In a small servo, a hardened steel pin of 2 mm carries two gears. Its upper end needs a seat in the glass-filled nylon roof, which would creep if the pin bore on it directly. Please design that seat.

Take the seat's lower face as zero. The pin enters from below and ends 2.0 mm up. At stall it pushes sideways with 135 N; it needn't be kept from turning. Keep the pressure on the nylon under 20 MPa. The roof offers 2.5 mm of depth and a boss that can take up to 5 mm across. A gear turns 0.15 mm below zero, so nothing may hang down.

The roof is lowered over the standing pin at final assembly, and the fitter can't see the pin's end. The grease inside is harmless. Quantity: 300,000 a year.

A brass bush, turned from bar and pressed into the roof, spreads the pin's load. It is 4.5 mm across and 2.3 mm long. With 0.3 mm chamfers at both ends, 1.7 mm of its length bears: 135 N / (4.5 × 1.7) = 18 MPa on the nylon, inside the 20 allowed. The outside is knurled to bite in the shell.

The bore is reamed to 2.01 mm, so the pin slides in with 0.01 mm of play and the roof comes off again. A 60° funnel opens the bore to about 2.4 mm, which catches the pin when nobody can see it. Both ends have the same funnel and chamfer, so the bush can't be pressed in the wrong way round. Free-cutting brass turns fast and is hard enough for a greased pin that turns little, if at all.

The part in OpenSCAD (millimetres):

```openscad
// Top bush.

$fn = 96;

LEAD_IN = 0.3;
BUSH_BORE = 2.01;
FUNNEL_ANGLE = 60; // of the lead-in at each end of a bore that takes a pin
TOP_BUSH_D = 4.5;
TOP_BUSH_L = 2.3;

// How far a wall at this angle leans in over this height.
function lean(height, angle) = height * tan(angle);

// The radius at the mouth of a bore that takes a pin.
function funnel_r(d) = d / 2 + lean(LEAD_IN, FUNNEL_ANGLE / 2);

// The corners of a bore that takes a pin from either end, from its top down.
function pin_bore_side(d, length) = [
    [funnel_r(d), length],
    [d / 2, length - LEAD_IN],
    [d / 2, LEAD_IN],
    [funnel_r(d), 0]
];

// Both ends are alike. Its outside is knurled to bite in the shell; the knurl is drawn plain
module top_bush(d, length) {
    r = d / 2;
    rotate_extrude()
        polygon(concat(
            [
                [r - LEAD_IN, 0],
                [r, LEAD_IN],
                [r, length - LEAD_IN],
                [r - LEAD_IN, length]
            ],
            pin_bore_side(BUSH_BORE, length)
        ));
}

top_bush(TOP_BUSH_D, TOP_BUSH_L);
```
